Four spacers tie the bottom plate of a wheeled hospital robot to the deck above it. The castors hang from that deck, so the plate and the battery on it hang from the spacers, helped by four guide posts.

- Datum: top face of the bottom plate. The deck's underside is 111 mm above it.
- From below, an M6 screw comes through the plate and reaches 10 mm past the datum.
- From above, an M6 stud comes through the deck and reaches 12 mm below its underside.
- Both are on one axis, and the spacer must be held against turning while they are tightened.
- Load: 500 N of tension, which allows for shocks and uneven sharing.
- Mop water may splash it.
- 600 a year.

The spacer sets one distance and takes a thread at each end. Round bar would need flats milled on it so that a spanner can hold it. Hexagon bar brings them along, so I saw 14 mm hexagon, face it to 111 mm and tap both ends. Free-cutting steel suits this, as nearly all the work is facing and tapping; zinc plating deals with the splashes.

Each M6 thread is 18 mm deep, with drill run-out beyond. The stud needs 12 mm and the screw 10 mm, so neither bottoms, and with equal depths the pillar can go in either way up. The middle stays solid.

Across the flats, 4 mm of steel remains on each side of the thread. The load is small: 500 N on the 20 mm² of an M6 thread is 25 MPa. The wide end faces matter more, as they keep plate and deck parallel.

CAD program (CadQuery, mm):

```python
"""Lower pillar."""

import math

import cadquery as cq

PLATE_Z = 20
PLATE_T = 10
MID_Z = 141
PLATE_TOP = PLATE_Z + PLATE_T
PILLAR_AF = 14
PILLAR_THREAD = 18


def turned(points):
    """A body of revolution about z from (radius, z)."""
    return cq.Workplane("XZ").polyline(points).close().revolve(360, (0, 0), (0, 1))


def blind_thread(z, way, depth=PILLAR_THREAD, d=6):
    """A tapped hole on the axis with its drill run-out."""
    core, end = d - 1, z + way * (depth + 4)
    return turned([(0, z), (d / 2, z), (d / 2, z + way * depth), (core / 2, z + way * depth), (core / 2, end), (0, end + way * core * 0.3)])


def hex_bar(length):
    return cq.Workplane("XY").polygon(6, PILLAR_AF / math.cos(math.pi / 6)).extrude(length)


pillar = (
    hex_bar(MID_Z - PLATE_TOP)
    .cut(blind_thread(0, 1))
    .cut(blind_thread(MID_Z - PLATE_TOP, -1))
)

result = pillar
```
